A small servo motor drives a robot's wrist by an endless toothed belt, and needs a mount that can be slid at least 1.5 mm each way along the belt to fit and tighten it. The motor has a 40 mm square flange, a Ø30 × 2.5 pilot and two screw holes for M4 on a 46 circle, on one diagonal. It hangs through an opening in an aluminium casting. Round that opening is a flat pocket of 88 × 56 mm with four M4 threads at (±32, ±20) from the motor's axis, the belt running along x. The pulley starts 16 mm above the pocket's floor. At the motor's peak of 0.96 N m the belt pulls 84 N. 300 a year.

All the motion asked for lies in one plane, so a flat plate with slots does it. It is laser-cut from 5 mm S235, then tapped, tumbled and zinc-plated.

The plate is 82 × 54 mm, which leaves 3 mm at each end of the pocket. Four slots, 5 wide and 8 long, let the M4 screws shift by 2 mm each way, so the slots set the travel and not the pocket.

An Ø30.3 hole centres the motor's pilot. Five millimetres of steel hold its full 2.5 mm and give the two motor screws five millimetres of M4 thread, with no nuts that the belt could touch.

The belt pulls about 20 mm above the motor's face, so the plate sees 84 × 0.02 = 1.7 N m of tilt, which is little for this thickness.

CAD program (CadQuery, mm):

```python
"""J5 motor plate."""

import cadquery as cq

J5_PLATE = (82, 54, 5)
J5_PLATE_SCREWS = [(32, 20), (-32, 20), (-32, -20), (32, -20)]
WRIST_MOTOR_PILOT = 30
WRIST_MOTOR_CIRCLE = 46
WRIST_MOTOR_SCREW = 4

plate = (
    cq.Workplane("XY")
    .box(*J5_PLATE, centered=(True, True, False))
    .edges("|Z")
    .fillet(5)
)

# motor pilot
plate = (
    plate.faces(">Z")
    .workplane(origin=(0, 0, 0))
    .hole(WRIST_MOTOR_PILOT + 0.3)
)

# slots for the plate's screws
plate = (
    plate.faces(">Z")
    .workplane(origin=(0, 0, 0))
    .pushPoints(J5_PLATE_SCREWS)
    .slot2D(3 + 5, 5)
    .cutThruAll()
)

# taps for the motor's bolts
plate = (
    plate.faces(">Z")
    .workplane(origin=(0, 0, 0))
    .polarArray(WRIST_MOTOR_CIRCLE / 2, 135, 360, 2)
    .hole(WRIST_MOTOR_SCREW)
)

result = plate
```
